- Job: carry liquid from a syringe, through an instrument panel, into a soft tube. 500,000 a year.
- Datum: front face, on the axis.
- Male Luer, slip or lock, ISO 80369-7: socket mouth 4.270–4.315 mm, 6% taper, at least 7.5 mm deep; outside thread 7.73–7.83 mm, two right-hand starts, lead 5 mm, root at most 1.2 mm thick, flanks 25–30°; hub at most 6.73 mm to 5.5 mm back.
- Panel: front face at most 10 mm behind the datum, 1–3 mm thick, hole 6.48 mm.
- Nut behind it: 1/4-28 UNF, 2.5 mm thick, pulling 100 N.
- 5/16 inch spanner grips ahead of the panel.
- Tube: 1.59 mm bore, pushed on from behind; everything ends within 13 mm of the panel's front face.
- Loads: 35 N on the Luer thread, 3 N sideways at the rear tip at room temperature, 3 bar.
- Water at 100 ml/min loses at most 3 kPa.
- 5–50 °C; ethanol, bleach, 121 °C steam (only unmated: nut, Luer and tube off).
- Bubbles must show.

Bleach, steam and visible bubbles point to clarified medical polypropylene. Moulding it in one piece leaves no joint in the liquid's path.

The mould parts along the axis, through two hexagon corners. Each Luer start wraps only 110° at its root, because nearer the parting line its steep flanks would lock in the steel.

The socket continues to 14.3 mm. This keeps 0.7 mm or more under the panel thread's root and leaves just 5.87 mm of narrow bore. At 1.19 mm, that bore loses about 2.2 kPa. The nut's 100 N puts 10 MPa on the shank's weakest 9.9 mm² ring.

The panel thread reaches the hexagon, so the nut can clamp a 1 mm panel.

The barb's 2.39 mm crest stretches the tube 1.5 times. That is tight, but it allows a 2.0 mm neck, which sees 16 MPa under 3 N sideways. The cone narrows toward the tip, so an unsplit insert can form it without a seam.

CAD program (build123d, mm):

```python
"""Body."""

from math import ceil, cos, radians, tan
from build123d import *

RIM_END = 1.3
BARREL_START = 1.45
HEX_START = 6.35
SHANK_START = 8.89
SHANK_END = 15.24
NECK_START = 16.5
BARB_START = 17.78
PILOT_START = 19.65
LENGTH = 20.17
DRAFT = 0.5  # of the bore and the pilot
MOUTH_D = 4.29  # the middle of 4.270 to 4.315
MOUTH_R = 0.12  # lead-in
TAPER = 0.06  # on the diameter
SOCKET_DEPTH = 14.3
FLOOR_R = 0.4
LUER_D = 7.78
LUER_ROOT_D = 6.6
LUER_PITCH = 2.5
LUER_STARTS = 2
LUER_ROOT_WIDTH = 1.15  # 1.2 at most; the crest is then 0.6
LUER_FLANK_ANGLE = 25
LUER_RIDGE_AT = 0.9  # its middle, on the Y axis
LUER_ENDS = ((2.95, 3), (3.25, 150))  # radius and angle of the flats that blunt each start short of the seam
BARREL_D = 5.85
HEX_AF = 7.92
HEX_CHAMFER_ANGLE = 30
DIMPLE_D = 1.8  # in the far flat, so that the gate breaks off below the spanner's face
DIMPLE_DEPTH = 0.25
DIMPLE_SLOPE = 45
SHANK_D = 6.28
SHANK_PITCH_D = 5.69  # the middle of 5.652 to 5.735
SHANK_PITCH = 0.907
SHANK_FLANK_ANGLE = 30
SHANK_ROOT_R = 0.13
SHANK_CHAMFER = 0.6
SHANK_GROOVE_AT = 7.47  # on +X
BARB_D = 2.39
NECK_D = 2.0
PILOT_D = 1.75
TIP_CHAMFER = 0.15
BORE_D = 1.19  # at its middle
OVERLAP = 0.04  # of a thread's section past the face that it meets
HEX_R = HEX_AF / 2 / cos(radians(30))
HEX_MIDDLE = (HEX_START + SHANK_START) / 2
FLOOR_D = MOUTH_D - TAPER * SOCKET_DEPTH
BORE_TAPER = (LENGTH - SOCKET_DEPTH) * tan(radians(DRAFT))
TIP_D = PILOT_D - 2 * (LENGTH - PILOT_START) * tan(radians(DRAFT))
LUER_LEAD = LUER_PITCH * LUER_STARTS
SHANK_TURNS = ceil((SHANK_END - SHANK_GROOVE_AT) / SHANK_PITCH)


def luer_half_width(r):
    """Half the thickness of the Luer thread's ridge at a radius."""
    return LUER_ROOT_WIDTH / 2 - (r - LUER_ROOT_D / 2) * tan(radians(LUER_FLANK_ANGLE))


def luer_start():
    """One right-hand start of the Luer thread, on the +Y side, blunt at both ends."""
    foot, top, z = LUER_ROOT_D / 2 - OVERLAP, LUER_D / 2 + OVERLAP, LUER_RIDGE_AT - LUER_LEAD / 4
    with BuildPart() as start:
        with BuildLine() as path:
            Helix(pitch=LUER_LEAD, height=LUER_LEAD * LUER_ENDS[-1][1] / 360, radius=LUER_D / 2, center=(0, 0, z))
        with BuildSketch(Plane.XZ):
            Polygon((foot, z - luer_half_width(foot)), (top, z - luer_half_width(top)),
                    (top, z + luer_half_width(top)), (foot, z + luer_half_width(foot)), align=None)
        sweep(path=path.line, is_frenet=True)
        for radius, angle in LUER_ENDS:
            split(bisect_by=Plane.YZ.rotated((0, 0, angle)).offset(radius), keep=Keep.BOTTOM)
    return start.part


def luer_hub():
    """The barrel and its rim, which carries the two-start thread and is coned at the back."""
    start = luer_start()
    with BuildPart() as hub:
        with BuildSketch():
            Circle(LUER_ROOT_D / 2)
        extrude(amount=LENGTH, both=True)
        with PolarLocations(0, LUER_STARTS):
            add(start)
        with BuildSketch(Plane.XZ):
            Polygon((0, 0), (LUER_D / 2, 0), (LUER_D / 2, RIM_END), (BARREL_D / 2, BARREL_START),
                    (BARREL_D / 2, HEX_START), (0, HEX_START), align=None)
        revolve(axis=Axis.Z, mode=Mode.INTERSECT)
    return hub.part


def shank_groove():
    """One right-hand turn of the panel thread's round-bottomed groove, starting on +X at z = 0."""
    slope = tan(radians(SHANK_FLANK_ANGLE))
    apex, top = SHANK_PITCH_D / 2 - SHANK_PITCH / 4 / slope, SHANK_D / 2 + OVERLAP
    with BuildPart() as groove:
        with BuildLine() as path:
            Helix(pitch=SHANK_PITCH, height=SHANK_PITCH, radius=SHANK_D / 2)
        with BuildSketch(Plane.XZ) as vee:
            Polygon((apex, 0), (top, -(top - apex) * slope), (top, (top - apex) * slope), align=None)
            fillet(vee.vertices().sort_by(Axis.X)[0], SHANK_ROOT_R)
        sweep(path=path.line, is_frenet=True)
    return groove.part


def passage(undersize=0):
    """The open way through the body: rounded mouth, Luer socket, floor and drafted bore."""
    mouth, floor, inlet, outlet = ((d - undersize) / 2 for d in (MOUTH_D, FLOOR_D, BORE_D + BORE_TAPER, BORE_D - BORE_TAPER))
    with BuildPart() as room:
        with BuildSketch(Plane.XZ) as half:
            Polygon((0, -1), (BARREL_D / 2, -1), (BARREL_D / 2, 0), (mouth, 0), (floor, SOCKET_DEPTH),
                    (inlet, SOCKET_DEPTH), (outlet, LENGTH), (0, LENGTH), align=None)
            fillet(half.vertices().sort_by_distance((mouth, 0))[0], MOUTH_R)
            fillet(half.vertices().sort_by_distance((floor, SOCKET_DEPTH))[0], FLOOR_R)
        revolve(axis=Axis.Z)
    return room.part


hub, groove = luer_hub(), shank_groove()
with BuildPart() as body:
    # Shank, chamfered and threaded right up to the hexagon
    with BuildSketch(Plane.XY.offset(SHANK_START)):
        Circle(SHANK_D / 2)
    extrude(amount=SHANK_END - SHANK_START)
    chamfer(body.edges().sort_by(Axis.Z)[-1], SHANK_CHAMFER)
    for turn in range(SHANK_TURNS):
        with Locations((0, 0, SHANK_GROOVE_AT + turn * SHANK_PITCH)):
            add(groove, mode=Mode.SUBTRACT)

    add(hub)

    # Hexagon with two corners on the seam: chamfered toward the mouth, flat toward the panel, dimpled for the gate
    with BuildSketch(Plane.XY.offset(HEX_START)):
        RegularPolygon(HEX_R, 6)
    extrude(amount=SHANK_START - HEX_START)
    with BuildSketch(Plane.XZ):
        Polygon((HEX_AF / 2, HEX_START), (HEX_AF, HEX_START),
                (HEX_AF, HEX_START + HEX_AF / 2 * tan(radians(HEX_CHAMFER_ANGLE))), align=None)
    revolve(axis=Axis.Z, mode=Mode.SUBTRACT)
    with BuildSketch(Plane(origin=(0, HEX_AF / 2, HEX_MIDDLE), z_dir=(0, -1, 0))):
        Circle(DIMPLE_D / 2)
    extrude(amount=DIMPLE_DEPTH, taper=DIMPLE_SLOPE, mode=Mode.SUBTRACT)

    # Flared stem, neck, sharp-shouldered barb and pilot
    with BuildSketch(Plane.XZ) as stem:
        Polygon((0, SHANK_END), (BARB_D / 2, SHANK_END), (NECK_D / 2, NECK_START), (NECK_D / 2, BARB_START),
                (BARB_D / 2, BARB_START), (PILOT_D / 2, PILOT_START), (TIP_D / 2, LENGTH), (0, LENGTH),
                align=None)
        chamfer(stem.vertices().sort_by_distance((TIP_D / 2, LENGTH))[0], TIP_CHAMFER)
    revolve(axis=Axis.Z)

    add(passage(), mode=Mode.SUBTRACT)

result = body.part
```
